- Holds up the rear edge of a fume hood's 5 mm ceiling board, from above.
- Datum: x from the hood's centre, y forward from the steel back panel's front face, z up from the ceiling's top.
- The back panel is 1000 mm wide and rises well above the ceiling. Panel and beam go in together from behind, between side walls 1004 mm apart, after the ceiling is in place.
- The ceiling's edge is at y 7 mm. Two 4.2 mm screws come up through it at x ±300, y 35.
- An exhaust collector already stands on the ceiling. Its flange is 540 mm wide and its rear edge lies at y 27.
- Load: 70 N downward, shared by the two screws.
- Dry loft, 5 to 50 °C; some fumes may reach it.
- 600 a year.

The back panel can carry this load along its whole width, so the beam need only be an angle fixed to it. I fold it from 1.2 mm DC01, weld it to the panel and powder coat both together.

The upright flange is 30 mm high and gives the weld its face. The foot reaches 50 mm forward over the ceiling, 15 mm past the screws. At 990 mm long it enters between the walls with 7 mm a side.

The collector is already there when the beam arrives, so the foot has a notch, open to the front and 546 mm wide. It clears the flange by 3 mm at the sides and behind, and 24 mm of foot remains. The screws stand 27 mm outside the notch, in full-depth sheet.

Each screw pulls 35 N at 35 mm from the panel. With 60 mm of the foot working, the bend sees 35 x 35/(60 x 1.2²/6) = 85 MPa, which DC01 bears.

CAD program (build123d, mm):

```python
"""Ceiling beam. Its origin is 25 mm in front of the back panel's front face, level with the ceiling's top, and y runs to the rear.
The places below are the hood's: y from its front to the rear, z up from the room's floor."""

from build123d import *

W = 1200
T = 1.2  # all steel panels; every bend has an inside radius of one thickness
SIDES = (-1, 1)
UP = (0, 0, 1)
DOWN = (0, 0, -1)
RIGHT = (1, 0, 0)
CUT = Mode.SUBTRACT
PILOT = 3.2
POST = 100
OPEN = W / 2 - POST
LINER, BACK_Y = 5, 597
CEILING = 1500
DUCT_Y = 380
CONE_L = 480
CONE_W = 320
CONE_RIM = 30


def facing(point, way):
    """A place whose z points this way; y is upright, or level if z points up or down."""
    return Plane(point, x_dir=RIGHT if way[2] else Vector(UP).cross(Vector(way)), z_dir=way).location


BEAM = Pos(0, BACK_Y - 25, CEILING + LINER)
COLLECTOR = Pos(0, DUCT_Y, CEILING + LINER)
BEAM_SCREWS = [facing((s * 300, BACK_Y - 35, CEILING), DOWN) for s in SIDES]


def pan(length, width, t=T, **edges):
    """A sheet on z = 0, to outside sizes, whose named edges are folded up.
    Each edge is (height, lip turned in or, if negative, out, length left off at both ends)."""
    turns = {"east": 0, "north": 90, "west": 180, "south": 270}
    flat = {a: (width if a % 180 else length) / 2 - (2 * t if e in edges else 0) for e, a in turns.items()}
    with BuildPart() as sheet:
        with Locations((-flat[180], -flat[270])):
            Box(flat[0] + flat[180], flat[90] + flat[270], t, align=Align.MIN)
        for edge, sizes in edges.items():
            height, lip, trim = (*sizes, 0, 0)[:3]
            a = turns[edge]
            x, start, end = flat[a] + 1.5 * t, flat[(a + 90) % 360] - trim, flat[(a + 270) % 360] - trim
            tip = [(x, height - t / 2), (x - lip + (t if lip > 0 else -t) / 2, height - t / 2)] if lip else [(x, height)]
            with BuildSketch(Plane(Rot(0, 0, a) * Plane.XZ.offset(-start).location)):
                with BuildLine():
                    FilletPolyline((x - 3 * t, t / 2), (x, t / 2), *tip, radius=1.5 * t)
                trace(line_width=t)
            extrude(amount=start + end)
    return sheet.part


def drill(place, spots, d, depth=10):
    """Holes in the piece that stands at place, where the fittings at spots pass."""
    with Locations(*[place.inverse() * p for p in spots]):
        Cylinder(d / 2, 2 * depth, mode=CUT)


def pierce(place, spots, length, width, depth=5):
    """The same for rectangular cut-outs."""
    with Locations(*[place.inverse() * p for p in spots]):
        Box(length, width, 2 * depth, mode=CUT)


with BuildPart() as beam:  # welded to the back, it carries the ceiling's rear edge
    add(pan(2 * (OPEN - LINER), 2 * (BACK_Y - BEAM.position.Y), north=(30,)))
    pierce(BEAM, [COLLECTOR], CONE_L + 2 * CONE_RIM + 6, CONE_W + 2 * CONE_RIM + 6)
    drill(BEAM, BEAM_SCREWS, PILOT)

result = beam.part
```
